Cover for the back of a robot arm's joint, over its circuit board. Measure from the point where the joint's axis meets the housing's rear face.

- Housing: a 122 mm barrel with 4 mm walls. Its rear face slants by 15° and lies furthest back on the side of the housing's neck.
- A foam gasket, 3 mm thick when free, is stuck to that face and should be squeezed to 2 mm.
- Three brass M3 standoffs on a 76 mm circle end 22.5 mm behind the datum, at 60°, 180° and 300° from the neck.
- The board is 100 mm across.
- Nothing may reach more than 30 mm behind the datum.
- The arm works beside people: no sharp edges or proud screw heads.
- Lab air, splashes, wiping with alcohol.
- 120 a year; taken off for service.

A slanting rim, thin walls and 120 pieces a year suit sintered nylon powder: no mould to pay for, and no draft to work into the slant.

The cap is a 122 mm cup with 2.5 mm walls. Its rim is cut at the housing's 15°, 2 mm clear of it along the axis. Square to the face that is 1.9 mm, which squeezes the gasket by just over a third. The cup is therefore about 8 mm deep beside the neck and 40 mm on the far side, where taking it off bares the board's edge.

The outer corner is rounded to 11 mm, kind to hands and cloths. The back lies 26 mm behind the datum.

Inside, three bosses 9 mm across stand 1 mm proud and rest on the standoffs, so the screws pull against brass and not on the thin floor. Each boss makes the floor 3.5 mm thick, enough to sink a countersunk M3 head below the surface.

The part in build123d (millimetres):

```python
"""Large joint cap. z runs along the joint's axis, and the brief's datum lies at z = -46; the neck points toward +x, the cap's back toward -z."""

import math
from collections import namedtuple
from itertools import groupby
from types import SimpleNamespace as Sizes
from build123d import *

SLANT, CAP_WALL, CAP_GAP, RING_GAP = 15, 2.5, 2, 5
BOARD_T = 2
ENCODER_GAP = 1.4
ENCODER_HUB = 3.5
SADDLE = Sizes(wide=8, high=6, foot=1.2, bar=1.5, tunnel=(3.5, 1.6), angles=(60, 180))
BRIDGE = Sizes(beam=4, eye=(9, 6.8), lip=1.2, play=0.3)
BIG_PLUG = Sizes(outer=122, d=100, deep=14.5, count=8, m=5, screw=20, back=7.5, key=0)
SMALL_PLUG = Sizes(outer=80, d=70, deep=10, count=8, m=3, screw=10, back=5, key=0)
LARGE = Sizes(
    name="Large", plug=BIG_PLUG, d=122, neck=76, out=62, rear=46, cap=72, cap_r=11, ring=12, seat=37,
    gear=Sizes(size=25, od=115, flange=9, pcd=102, count=12, m=4, body=90, depth=27.5, face=21, input=33.5, bore=29, shaft=35,
               out_d=76, out_pcd=57, in_d=42, in_pcd=35.5, in_m=3, torque=(140, 204), grams=(1428, 420, 200)),
    motor=Sizes(od=85, stack=20, ends=5.5, gap_d=63, bore=51, rim=2.2, at=-17.5, torque=2.2, grams=(295, 172, 170)),
    brake=Sizes(d=66, long=14, pcd=58, m=3, disc=50, screw=16, torque=2, grams=(230, 35)),
    flange_t=4, floor=-24, bearing=(25, 37, 7), bearing_name="6805", shoulder=28, tube=(18, 15), web=8, dowel=20,
    gear_screw=20, out_screw=16, shaft_screw=25, standoffs=(25, 8), standoff_pcd=76, lead=(76, 6), lead_plugs=(43, 40),
    hub_end=-17, rings=(56, 40, 34.5), pole_pairs=(64, 32), chip_r=(24.3, 13.5), ring_grams=(88, 26),
    board=100, wire_rows=(36, 44), wire_pitch=7, wire_hole=3.75, wire=3.4, bridge=4, saddle_r=14, rated=140, peak=180)
SMALL = Sizes(
    name="Small", plug=SMALL_PLUG, d=80, neck=50, out=50, rear=31, cap=62, cap_r=14, ring=8, seat=28,
    gear=Sizes(size=14, od=74, flange=7, pcd=64, count=8, m=3, body=54, depth=26, face=19, input=32.5, bore=14, shaft=18,
               out_d=45, out_pcd=34, in_d=27, in_pcd=21, in_m=2.5, torque=(14, 36), grams=(490, 150, 70)),
    motor=Sizes(od=50, stack=8, ends=4, gap_d=35, bore=26, rim=1.6, at=-16.5, torque=0.25, grams=(40, 42, 32)),
    brake=Sizes(d=37, long=10, pcd=31, m=2.5, disc=25, screw=12, torque=0.3, grams=(50, 8)),
    flange_t=3, floor=-23, bearing=(15, 24, 5), bearing_name="6802", shoulder=16.4, tube=(10, 8), web=6, dowel=16,
    gear_screw=16, out_screw=12, shaft_screw=20, standoffs=(20, 6), standoff_pcd=52, lead=(45, 4), lead_plugs=(29.2, 28),
    hub_end=-20, rings=(44, 30, 28.5), pole_pairs=(32, 32), chip_r=(18.4, 11.2), ring_grams=(62, 16),
    board=70, wire_rows=(26, 31), wire_pitch=5, wire_hole=2.15, wire=2.1, bridge=3.3, saddle_r=9.5, rated=14, peak=28)
for j in (LARGE, SMALL):
    j.front = j.out - RING_GAP
    j.ledge = j.seat - j.flange_t
    j.face = j.seat + j.gear.face
    j.input = j.seat - j.gear.input
    j.cartridge = j.gear.body + 4
    j.back = j.floor - j.bearing[2] - 2.5
    j.brake_seat = j.back - 1
    j.shaft_end = j.back - j.brake.long - 0.5 - ENCODER_HUB
    j.board_z = j.back - j.standoffs[0]
    j.ring_z = j.board_z + ENCODER_GAP
    j.boss_z = j.board_z - BOARD_T - j.standoffs[1]
    j.tie_x = j.tube[0] / 2 + BRIDGE.lip + SADDLE.tunnel[0] / 2 + 0.3
STANDOFF_START = 60
METRIC = {2: (0.4,), 2.5: (0.45, 2.9, 4.5, 5.6, 4.7, 2), 3: (0.5, 3.4, 5.5, 6.72, 5.7, 2.5), 4: (0.7, 4.5, 7, 8.96, 7.6, 3), 5: (0.8, 5.5, 8.5, 11.2, 9.5, 4),
          6: (1, 6.6, 10, 13.44, 10.5, 5), 8: (1.25, 9, 13, 17.92, 14, 6), 12: (1.75, 13, 18, 26.88, 21, 10), 16: (1.5,), 20: (1.5,), 22: (1.5,), 24: (1.5,)}
SUNK = 0.3  # countersunk heads lie this far under the face
Z = Vector(0, 0, 1)
UP = (Align.CENTER, Align.CENTER, Align.MIN)
DOWN = (Align.CENTER, Align.CENTER, Align.MAX)
Bore = namedtuple("Bore", "at along d depth kind sink", defaults=("drill", 0))


def polar(r, angle, z=0):
    return Vector(r * math.cos(math.radians(angle)), r * math.sin(math.radians(angle)), z)


def circle_of(pcd, count, z, start=0):
    return [polar(pcd / 2, start + 360 * k / count, z) for k in range(count)]


def countersunk(points, along, m, depth):
    return [Bore(Vector(p), along, METRIC[m][1], depth, "drill", METRIC[m][3] + 2 * SUNK) for p in points]


def pilot_of(hole):
    """Diameter and depth of the drill that goes before a blind tap or reamer."""
    if hole.kind == "blind tap":
        pitch = METRIC[hole.d][0]
        return round(hole.d - pitch + 0.001, 1 if hole.d > 3 else 2), hole.depth + 3 * pitch
    return round(hole.d - (0.2 if hole.d < 13 else 0.5), 1), hole.depth + (hole.kind == "ream")


def drill(holes):
    for _, alike in groupby(holes, lambda h: h[2:]):
        alike = list(alike)
        hole = alike[0]
        with Locations(*[Plane(h.at, z_dir=h.along) for h in alike]):
            Cylinder(hole.d / 2, hole.depth, align=UP, mode=Mode.SUBTRACT)
            if hole.sink:
                Cone(hole.sink / 2, hole.d / 2 - 0.5, (hole.sink - hole.d) / 2 + 0.5, align=UP, mode=Mode.SUBTRACT)
            if hole.kind.startswith("blind"):
                d, depth = pilot_of(hole)
                Cylinder(d / 2, depth, align=UP, mode=Mode.SUBTRACT)
                with Locations((0, 0, depth)):
                    Cone(d / 2, 0, 0.3 * d, align=UP, mode=Mode.SUBTRACT)


def outline(points, plane=Plane.XY):
    """A face from its corners. A third figure breaks that corner: a chamfer, or a radius if it is negative."""
    with BuildSketch(plane) as sketch:
        Polygon(*[p[:2] for p in points], align=None)
        for u, v, size in (p for p in points if len(p) == 3):
            corner = sketch.vertices().sort_by_distance((u, v, 0))[0]
            if size > 0:
                chamfer(corner, size)
            else:
                fillet(corner, -size)
    return sketch.sketch


def half_section(points):
    return outline(points, Plane.XZ)


def rear_plane(j, gap=0):
    return Plane((0, 0, -j.rear - gap), z_dir=Z.rotate(Axis.Y, SLANT))


def cap_holes(j):
    return countersunk(circle_of(j.standoff_pcd, 3, -j.cap, STANDOFF_START), Z, 3, j.cap + j.boss_z)


j = LARGE

r, top = j.d / 2, -j.cap + CAP_WALL
with BuildPart() as cap:
    revolve(half_section([(0, -j.cap), (r, -j.cap, -j.cap_r), (r, 0), (r - CAP_WALL, 0), (r - CAP_WALL, top, CAP_WALL - j.cap_r), (0, top)]), Axis.Z)
    split(bisect_by=rear_plane(j, CAP_GAP), keep=Keep.BOTTOM)
    with Locations(*circle_of(j.standoff_pcd, 3, j.boss_z, STANDOFF_START)):
        Cylinder(4.5, j.boss_z - top + 1, align=DOWN)
    drill(cap_holes(j))

result = cap.part
```
